A plunger in a batter pump has four round ports, each 9 mm across, on a circle of 14 mm radius. Design the valve that shuts them from below.

- The plunger's underside is flat there. A spring of 43.4 mm inside diameter surrounds the area.
- A pin passes up the centre. Its stem is 5 mm square, with the corners pointing at the ports, and its 12 mm head stops 0.85 mm below the plunger, to hold the valve.
- On the press, about 12 kPa from below must shut all four ports fully.
- On the return, less than 5 kPa of suction must open them wide enough for thick batter, 50 ml within 1.5 seconds.
- The valve must not turn off its ports.
- It is taken off and washed every day, and touches food.
- Quantity: 3,000 a year.

Flat rubber sheet is enough: pressure lays it on the ports and suction bends it away, with no hinge or spring. I use 1 mm silicone, cut in one stroke with a steel-rule die, which is cheap tooling.

The shape is a 14 mm hub with four lobes. Each lobe is 13 mm across over a 9 mm port, so it overlaps by 2 mm all round. Necks 8 mm wide join the lobes to the hub and do the bending. The lobes reach 20.5 mm from the centre, 1.2 mm inside the spring.

The centre hole is a 4.6 mm square, turned so that its corners point at the lobes. It grips the 5 mm stem and keys the lobes to the ports. At 1 mm thick in a 0.85 mm gap, the hub is squeezed under the pin's head, which seals the middle.

The model, in CadQuery:

```python
"""Flapper."""

import cadquery as cq

PORTS = 4
PORT_R = 14
FLAPPER_T, FLAPPER_HUB_D, LOBE_D, LOBE_NECK = 1, 14, 13, 8
SQUARE = 5
STEM_GRIP = 0.4

hub = cq.Workplane("XY").circle(FLAPPER_HUB_D / 2).extrude(FLAPPER_T)
neck_x = cq.Workplane("XY").rect(2 * PORT_R, LOBE_NECK).extrude(FLAPPER_T)
neck_y = cq.Workplane("XY").rect(LOBE_NECK, 2 * PORT_R).extrude(FLAPPER_T)
lobes = (
    cq.Workplane("XY")
    .polarArray(PORT_R, 0, 360, PORTS)
    .circle(LOBE_D / 2)
    .extrude(FLAPPER_T)
)
square = (
    cq.Workplane("XY")
    .rect(SQUARE - STEM_GRIP, SQUARE - STEM_GRIP)
    .extrude(FLAPPER_T)
    .rotate((0, 0, 0), (0, 0, 1), 45)
)

result = hub.union(neck_x).union(neck_y).union(lobes).cut(square)
```
